Design the forearm of a 20 kg robot. It bolts to a reducer output with sixteen M6 threads on a 98 mm circle, centred by a 56 mm pilot and clocked by a 6 mm dowel on the same circle, and that face is the datum. The wrist's cross axis lies 540 mm ahead: the wrist, 98 mm across and 84 wide, turns there between a reducer (90 mm flange, 70 mm body, eight M4 on 80 mm) and a ball bearing of 90 mm outside diameter. Two motors, 60 mm square and 114 long, lie crosswise 250 and 350 mm ahead and drive belts on opposite flanks. Each sits on a slide held by four M4 screws, 88 by 54 mm apart, with a belt tensioner ahead of it, and a cover closes each flank. Four leads come in on the axis. A crash puts 1.4 kN m on the datum face, and every gram loads the joints behind; 400 a year.

Light weight and a hollow body with a fork point to an aluminium casting. At 400 a year that means sand, with one core for the motors' room and one through the fork. A356 is heat treated to T6 before milling.

The body is 124 mm wide, just enough to hold a motor crosswise, and 110 mm high with walls of about 8 mm. The fork's gap is 87 mm, which leaves cheeks of 18.5 mm for the two seats. These are bored in one set-up, because reducer and bearing share one axis.

Behind the body the neck is 106 mm across, with a 44 mm bore for the leads. Four hollows along it leave a cross of ribs and make room for eight M6 screws and their key. At 1.4 kN m the ribs see about 22 MPa.

Windows in the flanks let the motors in, and let a hand reach their plugs.

The part in CadQuery (millimetres):

```python
"""Forearm. x runs ahead along its axis, from a point 255 behind the datum face, which so lies at x = 255; -y is the near side."""

import math
import cadquery as cq

FOREARM = 795
LEAD_IN = 0.5
CAST_EDGE = 1
G7 = 0.02
MARK_DEPTH = 1  # V-grooves on the two links of an axis stand in line at its zero
THREAD_PITCH = {3: 0.5, 4: 0.7, 5: 0.8, 6: 1, 8: 1.25, 10: 1.5, 12: 1.75, 16: 2, 32: 1.5}
TAP_DRILL = {3: 2.5, 4: 3.3, 5: 4.2, 6: 5, 8: 6.8, 10: 8.5, 12: 10.2, 16: 14, 32: 30.5}
CLEARANCE = {3: 3.4, 4: 4.5, 5: 5.5, 6: 6.6, 8: 9, 10: 11, 12: 13.5, 16: 18}
HUB_PILOT = 56
HUB_PILOT_L = 3.5
NECK_X, NECK_R, NECK_BORE, NECK_FLANGE_D, NECK_FLANGE_T = 255, 53, 44, 116, 10
BODY_X0, BODY_R, BODY_Y, BODY_WALL = 440, 55, 62, 7
FORK_X, FORK_Y = 690, 43.5
PLUG_WINDOWS, PLUG_WINDOW_H = {-1: (404, 480), 1: (598, 670)}, 52  # a hand reaches the plugs of J6 from the near side, and those of J5 from the far side
FORE_CLAMP_X = 408
SIDE_SCREW_Z, SIDE_SCREW_X, FORK_SCREW_Z = 48, (440, 535, 630, 725), 49
J5_MOTOR_X, J6_MOTOR_X = FOREARM - 190, FOREARM - 290  # belts of 500 and 700 on 24 teeth
SLIDE_SLOTS = (44, 27)
SLIDE_L = 106
TENSIONER_GAP = 6
SUPPORT_BEARING_D = 90  # 6814
DOWEL_L = {3: 8, 4: 10, 6: 16, 8: 20, 12: 24}  # half of a dowel is pressed in
J4_OUT_PCD, J4_OUT_COUNT, J4_DOWEL = 98, 16, 6
J5_GEAR_D, J5_GEAR_FLANGE, J5_GEAR_BODY, J5_GEAR_PCD, J5_GEAR_COUNT = 90, 8, 70, 80, 8


def ring(pcd, count, at=(0, 0)):
    """A bolt circle; it straddles the centre lines."""
    return [(at[0] + pcd / 2 * math.cos(a), at[1] + pcd / 2 * math.sin(a)) for a in (math.radians((180 + 360 * k) / count) for k in range(count))]


def four(u, v, at=(0, 0)):
    return [(at[0] + a * u, at[1] + b * v) for a, b in ((1, 1), (-1, 1), (-1, -1), (1, -1))]


def pair(at, reach):
    return [(at[0], at[1] + side * reach) for side in (-1, 1)]


def side_face(side, depth=0):
    """The cover face of a side, or a plane at some depth below it."""
    return cq.Plane(origin=(0, side * (BODY_Y - depth), 0), xDir=(1, 0, 0), normal=(0, side, 0))


def lathed(points):
    """A round piece from half its section, as points of (r, z)."""
    return cq.Workplane("XZ").polyline(points).close().revolve(360, (0, 0, 0), (0, 1, 0)).val()


def seat(d, depth):
    """A bored round pocket with a lead-in."""
    r = d / 2
    return lathed([(0, -depth), (r, -depth), (r, -LEAD_IN), (r + LEAD_IN, 0), (0, 0)])


def drilled(d, depth, core=None, beyond=0):
    """A hole with the tip of its drill; a smaller core drill goes on beyond its depth."""
    core = core or d
    bottom = -depth - beyond
    step = [(core / 2, -depth), (d / 2, -depth)] if core < d else []
    tip = core / 2 / math.tan(math.radians(59))
    return lathed([(0, bottom - tip), (core / 2, bottom), *step, (d / 2, 0), (0, 0)])


def tapped(d, depth):
    return drilled(d, depth, TAP_DRILL[d], 3 * THREAD_PITCH[d])


def placed(plane, points, tool):
    return cq.Workplane(plane).pushPoints(points).eachpoint(lambda loc: tool.moved(loc), True)


J5_AT = (FOREARM, 0)
NECK_SCREWS = [(y, z) for y, z in ring(J4_OUT_PCD, J4_OUT_COUNT) if min(abs(y), abs(z)) > 20]  # the eight that lie between the neck's ribs
SIDE_SCREWS = [(x, side * SIDE_SCREW_Z) for x in SIDE_SCREW_X for side in (-1, 1)] + pair(J5_AT, FORK_SCREW_Z)
TENSIONER_X, TENSIONER_SPAN, SEAT_X = SLIDE_L / 2 + TENSIONER_GAP + 6, 20, NECK_X + NECK_FLANGE_T + 5

# neck, with a scallop between each two of its ribs
neck_x = NECK_X + NECK_FLANGE_T + 2
scallop = (
    cq.Workplane("YZ", origin=(neck_x - 2, 0, 0))
    .polyline([(19, 14), (70, 17), (70, 70), (16, 70)])
    .close()
    .extrude(BODY_X0 + 3 - neck_x)
    .edges("|X and <Z")
    .fillet(22)
)
neck = cq.Workplane("YZ", origin=(neck_x - 1, 0, 0)).circle(NECK_R).extrude(BODY_X0 + 1 - neck_x)
for cut in (scallop, scallop.mirror("XZ")):
    neck = neck.cut(cut).cut(cut.mirror("XY"))

flange = (
    cq.Workplane("YZ", origin=(NECK_X, 0, 0))
    .circle(NECK_FLANGE_D / 2)
    .extrude(neck_x - NECK_X)
    .faces("<X")
    .edges()
    .chamfer(CAST_EDGE)
)

body = (
    cq.Workplane("XZ", origin=((BODY_X0 + FOREARM) / 2, BODY_Y, 0))
    .slot2D(FOREARM - BODY_X0 + 2 * BODY_R, 2 * BODY_R)
    .extrude(2 * BODY_Y)
    .faces("|Y")
    .edges()
    .chamfer(CAST_EDGE)
)

# the gap of the fork widens away from the parting
gap_l, gap_w = FOREARM + 90 - (FORK_X - 1), 2 * (FORK_Y + 1)
lean = (BODY_R + 1) * math.tan(math.radians(1.05))
narrow = cq.Sketch().rect(gap_l - 2 * lean, gap_w - 2 * lean).vertices().fillet(16 - lean)
wide = cq.Sketch().rect(gap_l, gap_w).vertices().fillet(16)
gap = (
    cq.Workplane("XY", origin=(FORK_X - 1 + gap_l / 2, 0, 0))
    .placeSketch(narrow, wide.moved(cq.Location((0, 0, BODY_R + 1))))
    .loft(ruled=True)
)

part = neck.union(flange).union(body).cut(gap).cut(gap.mirror("XY"))

# The room of the wrist motors, with its windows.
inner = BODY_Y - BODY_WALL - 1
room_x0, room_x1 = BODY_X0 - 47, FORK_X - 10
room = (
    cq.Workplane("XY")
    .box(room_x1 - room_x0, 2 * inner, 94)
    .edges("|Y and <X")
    .fillet(45)
    .edges("|Y and >X")
    .fillet(8)
    .faces("|Y")
    .edges()
    .fillet(7)
    .translate(((room_x0 + room_x1) / 2, 0, 0))
)
bore = cq.Workplane("YZ", origin=(NECK_X - 25, 0, 0)).circle(NECK_BORE / 2).extrude(BODY_X0 - NECK_X + 25)
part = part.cut(room).cut(bore)

FOREARM_WINDOWS = [(-1, (J5_MOTOR_X - 35, J5_MOTOR_X + 37), 32), (1, (J6_MOTOR_X - 37, J6_MOTOR_X + 35), 32), *((side, ends, PLUG_WINDOW_H / 2) for side, ends in PLUG_WINDOWS.items())]
for side, (x0, x1), half in FOREARM_WINDOWS:
    window = (
        cq.Workplane("XY")
        .box(x1 - x0, BODY_Y + 25 - 40, 2 * half)
        .edges("|Y")
        .fillet(5 if half > 30 else 18)
        .translate(((x0 + x1) / 2, side * (BODY_Y + 25 + 40) / 2, 0))
    )
    part = part.cut(window)

# threads of the covers, slides and tensioners, and seats of the neck's screws
for side, motor_x in ((-1, J5_MOTOR_X), (1, J6_MOTOR_X)):
    threads = SIDE_SCREWS + four(*SLIDE_SLOTS, (motor_x, 0)) + pair((motor_x + TENSIONER_X, 0), TENSIONER_SPAN / 2)
    part = part.cut(placed(side_face(side), threads, tapped(4, 10)))
    for y, z in ((34, 21), (21, 34)):
        seats = (
            cq.Workplane(side_face(side))
            .pushPoints(pair((SEAT_X, 0), (BODY_Y + z) / 2))
            .slot2D(BODY_Y - z + 10, 10, 90)
            .extrude(y - BODY_Y)
        )
        part = part.cut(seats)

# J5 reducer pocket, seat and threads
pocket = cq.Workplane(side_face(-1)).pushPoints([J5_AT]).circle((J5_GEAR_D + 1) / 2).extrude(-J5_GEAR_FLANGE)
reducer_face = side_face(-1, J5_GEAR_FLANGE)
part = (
    part.cut(pocket)
    .cut(placed(reducer_face, [J5_AT], seat(J5_GEAR_BODY, 12)))
    .cut(placed(reducer_face, ring(J5_GEAR_PCD, J5_GEAR_COUNT, J5_AT), tapped(4, 12)))
)

# support bearing seat and clamp screw hole
part = part.cut(placed(side_face(1), [J5_AT], seat(SUPPORT_BEARING_D + G7, 20)))
part = part.cut(placed(side_face(1), [(FORE_CLAMP_X, 0)], drilled(CLEARANCE[4], BODY_WALL + 3)))

# J4 and J5 zero marks
vee = [(0, -MARK_DEPTH), (2 * MARK_DEPTH, MARK_DEPTH), (-2 * MARK_DEPTH, MARK_DEPTH)]
j4_mark = (
    cq.Workplane("YZ", origin=(NECK_X - 5, NECK_FLANGE_D / 2, 0))
    .polyline([(up, across) for across, up in vee])
    .close()
    .extrude(NECK_FLANGE_T + 9)
)
j5_mark = cq.Workplane("XZ", origin=(FOREARM, -FORK_Y + 1, BODY_R)).polyline(vee).close().extrude(14)
j5_mark_end = cq.Solid.makeCone(0, 1.96 * MARK_DEPTH, 2 * MARK_DEPTH, cq.Vector(FOREARM, -FORK_Y - 13, BODY_R - MARK_DEPTH))
part = part.cut(j4_mark).cut(j5_mark).cut(cq.Workplane(obj=j5_mark_end))

# hub pilot, flange holes and J4 dowel hole
flange_face = cq.Plane(origin=(NECK_X, 0, 0), xDir=(0, 1, 0), normal=(-1, 0, 0))
part = (
    part.cut(placed(flange_face, [(0, 0)], seat(HUB_PILOT, HUB_PILOT_L + 0.5)))
    .cut(placed(flange_face, NECK_SCREWS, drilled(CLEARANCE[6], NECK_FLANGE_T + 1)))
    .cut(placed(flange_face, [(J4_OUT_PCD / 2, 0)], drilled(J4_DOWEL, DOWEL_L[J4_DOWEL] / 2, J4_DOWEL - 0.2, 2)))
)

result = part
```
